- Carries a hand lever that frees a robot's wheel, and holds it at both ends of its 10 degree swing. Datum: the middle of the lever's pivot axis, which lies 6.35 mm off a sheet-metal guard.
- The lever's two cheeks run outside the block, 66.4 mm apart, on 5 mm shoulder screws with M4 threads.
- The guard has M5 clearance holes 9 mm above the pivot, at ±14 mm, and one for an adjusting screw at 22 mm along, 31 mm up.
- Pushed in, the lever's flat handle ends parallel to the guard, 13.2 mm from it. A 20 × 6 mm pot magnet, 31 mm above the pivot, must hold it there against 44 N.
- An 8 mm coil spring round the M4 adjusting screw holds the lever off.
- Make 24 a year.

Pivot, magnet and rest screw have to agree within tenths, so all three sit in one solid block and not on folded sheet. Aluminium bar of 12.7 × 50.8 mm is sawn to 66 mm, which leaves the cheeks 0.2 mm of play on each side. Little machining is left: two flat-bottomed pockets and the threads.

The magnet's pocket is 20.5 mm wide and 5.5 mm deep, so the magnet stands 0.5 mm proud and the handle meets it, not the block. The spring's pocket is 9 mm wide and 6 mm deep. Behind it, 6.7 mm of metal carries the M4 thread of the rest screw. Two M5 threads run right through for the screws from the guard, and each end has an M4 hole 11 mm deep for a pivot screw.

CAD program (build123d, mm):

```python
"""Lever block. Screwed on a wheel guard; its origin is on the lever's pivot."""

from build123d import *

SHEET = 2.28
WHEEL_W = 50
WHEEL_X = 190
WHEEL_GUARD_X = WHEEL_X + WHEEL_W + 4
LEVER_BLOCK = (12.7, 66, 50.8)
LEVER_X = WHEEL_GUARD_X + SHEET + LEVER_BLOCK[0] / 2
LEVER_MAGNET, MAGNET_POCKET, MAGNET_PROUD, LATCH_Z, REST_Y, REST_POCKET, BLOCK_SCREWS = (20, 6), 20.5, 0.5, 31, 22, (9, 6), [(-14, 9), (14, 9)]  # about the pivot
HANDLE_IN = LEVER_BLOCK[0] / 2 + MAGNET_PROUD
DOWN = (Align.CENTER, Align.CENTER, Align.MAX)
SIDES = (-1, 1)  # the block's two ends, at -y and +y


def facing(at, way, across=None):
    """A place whose z axis points along way."""
    normal = Vector(way).normalized()
    across = Vector(across or ((0, 1, 0) if abs(normal.X) > 0.5 else (1, 0, 0)))
    return Location(Plane(at, across - normal * normal.dot(across), normal))


def holes(places, diameter, depth=20):
    """Holes in the part in hand; each runs depth deep from its place, against the place's z axis."""
    with Locations(*[(place if isinstance(place, Location) else Pos(*place)) * Pos(0, 0, 2) for place in places]):
        Cylinder(diameter / 2, depth + 2, align=DOWN, mode=Mode.SUBTRACT)


def slab(x, y, z):
    """A box between two values on each axis."""
    return Solid.make_box(x[1] - x[0], y[1] - y[0], z[1] - z[0], Plane((x[0], y[0], z[0])))


LEVER_PINS = [facing((0, e * LEVER_BLOCK[1] / 2, 0), (0, e, 0)) for e in SIDES]
BLOCK_SEATS = [facing((WHEEL_GUARD_X - LEVER_X, y, z), (-1, 0, 0)) for y, z in BLOCK_SCREWS]
MAGNET_FLOOR = facing((HANDLE_IN - LEVER_MAGNET[1], 0, LATCH_Z), (1, 0, 0))
SPRING_FLOOR = facing((LEVER_BLOCK[0] / 2 - REST_POCKET[1], REST_Y, LATCH_Z), (1, 0, 0))

thick, long, high = LEVER_BLOCK
with BuildPart() as block:
    add(slab((-thick / 2, thick / 2), (-long / 2, long / 2), (-thick / 2, high - thick / 2)))
    holes(LEVER_PINS, 4, 11)
    holes([seat * Pos(0, 0, -SHEET) for seat in BLOCK_SEATS], 5, thick)
    holes([MAGNET_FLOOR * Pos(0, 0, LEVER_MAGNET[1])], MAGNET_POCKET, LEVER_MAGNET[1])
    holes([SPRING_FLOOR * Pos(0, 0, REST_POCKET[1])], *REST_POCKET)
    holes([SPRING_FLOOR], 4, thick)

result = block.part
```
